In the bed wall of a laser cutter, a 3 mm steel gate slides over two fume ports with its lower edge standing in a rail, and this part must keep the upper edge against the wall; 960 are needed a year. Measured from the rear end of the shut gate and from its upper edge, the gate is 304 mm long, lies 0.2 mm off the 12 mm S235 wall and moves 100 mm forward, the ports end 15 mm below the edge, and a ledge runs 23 mm above it. With its cylinder off, the gate must slide back, where a lug stops it after 151 mm, then lift 10 mm out of the rail and come off the wall, all in air full of fine metal dust.

The gate must be held, yet come out with the guide in place, so the guide's rear end matters most. It lies 159 mm from the gate's rear end. Slid back 151 mm, the gate's front end stands at 304 - 151 = 153 mm and is free by 6 mm. The guide is 240 mm long and still holds 145 mm of the shut gate.

I use bright flat bar, 30 x 8 mm, in mild steel S235, which welds readily to the wall. Its outside needs no machining; only one rebate is milled, 3.5 mm deep. The lip left in front covers 10 mm of the gate and ends 5 mm above the ports. The gate has 0.5 mm of play in depth and 0.5 mm over its edge, which leaves room for dust. The strip's top lies 3 mm under the ledge. Stitch welds put less heat into the thin strip than a full seam would. The gate runs below and the ledge leaves no room for a torch above, so they go on the strip's two ends: a 3 mm fillet on each, 15 mm long, down from the top. The rear one takes 3 of the 6 mm by which the gate is free, and leaves 3 mm.

The part in FreeCAD (millimetres):

```python
"""Gate guide.

x runs along the strip from its middle, 279 mm ahead of the shut gate's rear end;
y runs up from the gate's upper edge, and z out from the wall.
"""

import FreeCAD as App
import Part
from FreeCAD import Vector

GUIDE_Y = (-10, 20)
GUIDE_T = 8
REBATE = (0.5, 3.5)
TOP_GUIDE_L = 240  # with its cylinder off, a gate slides back out of the upper guide

length = TOP_GUIDE_L

(y0, y1), (play, depth) = GUIDE_Y, REBATE
points = [(play, 0), (y1, 0), (y1, GUIDE_T), (y0, GUIDE_T), (y0, depth), (play, depth)]
outline = Part.makePolygon([Vector(-length / 2, y, z) for y, z in [*points, points[0]]])
strip = Part.Face(outline).extrude(Vector(length, 0, 0))

result = strip
Part.show(result)
```
